A truck charges through copper bars set in a plastic block. At each bar end, an M8 screw must clamp the bar to the block, without the plastic carrying the clamp force. Two of the eight screws also hold a power cable's lug behind the block.

- The plastic is 29 mm thick under the bar, with a 16 mm hole. The bar lies on its front and any lug, 16 mm wide, behind it.
- The screw passes through bar, plastic and any lug, with a nut behind. It is tightened to about 8 kN.
- Up to 125 A flows from bar to lug, where there is one.
- The part must not be able to pass forward through the hole.
- Neighbouring screws are 48 mm apart.
- Plastic creeps with heat and time; the joint must stay tight all the same.
- 480 a year.

One piece can carry both clamp force and current: a copper tube round the screw. It is 15.8 mm outside, to slip into the 16 mm hole, with a 9 mm bore for the M8.

From its collar to its front end it measures 29.1 mm, 0.1 mm more than the plastic. The bar therefore seats on copper, and creep of the plastic cannot slacken the screw.

The section is 132 mm², so 125 A is under 1 A/mm². At the chamfered front end 108 mm² remains, and 8 kN gives 74 MPa. Stress peaks under the nut where there is no lug: the nut's bearing face, about 11.6 mm across, leaves 42 mm² round the 9 mm bore, so the collar takes 190 MPa. The copper must therefore be hard-drawn, which yields above 200 MPa; annealed copper would give way and slacken the screw.

A collar 22 mm across and 3 mm thick stops the sleeve behind the block and gives the lug a broad face. The shape is round throughout, so it is turned complete from bar. The 0.5 mm chamfer leads it into the hole.

The part in CadQuery (millimetres):

```python
"""Contact sleeve."""

import cadquery as cq

CHARGE_T = 35
BAR_SUNK = 6
SLEEVE_D = 16
SLEEVE_COLLAR = 3
SLEEVE_L = CHARGE_T - BAR_SUNK + 0.1
CLEAR = {3: 3.4, 4: 4.5, 5: 5.5, 6: 6.6, 8: 9, 10: 11, 12: 13.5, 16: 17.5, 20: 22}


def turned(*profile):
    """A turned piece from its half section, as (radius, z)."""
    return cq.Workplane("XZ").polyline(profile).close().revolve(360, (0, 0), (0, 1))


bore, r = CLEAR[8] / 2, SLEEVE_D / 2 - 0.1

result = turned(
    (bore, -SLEEVE_COLLAR),
    (11, -SLEEVE_COLLAR),
    (11, 0),
    (r, 0),
    (r, SLEEVE_L - 0.5),
    (r - 0.5, SLEEVE_L),
    (bore, SLEEVE_L),
)
```
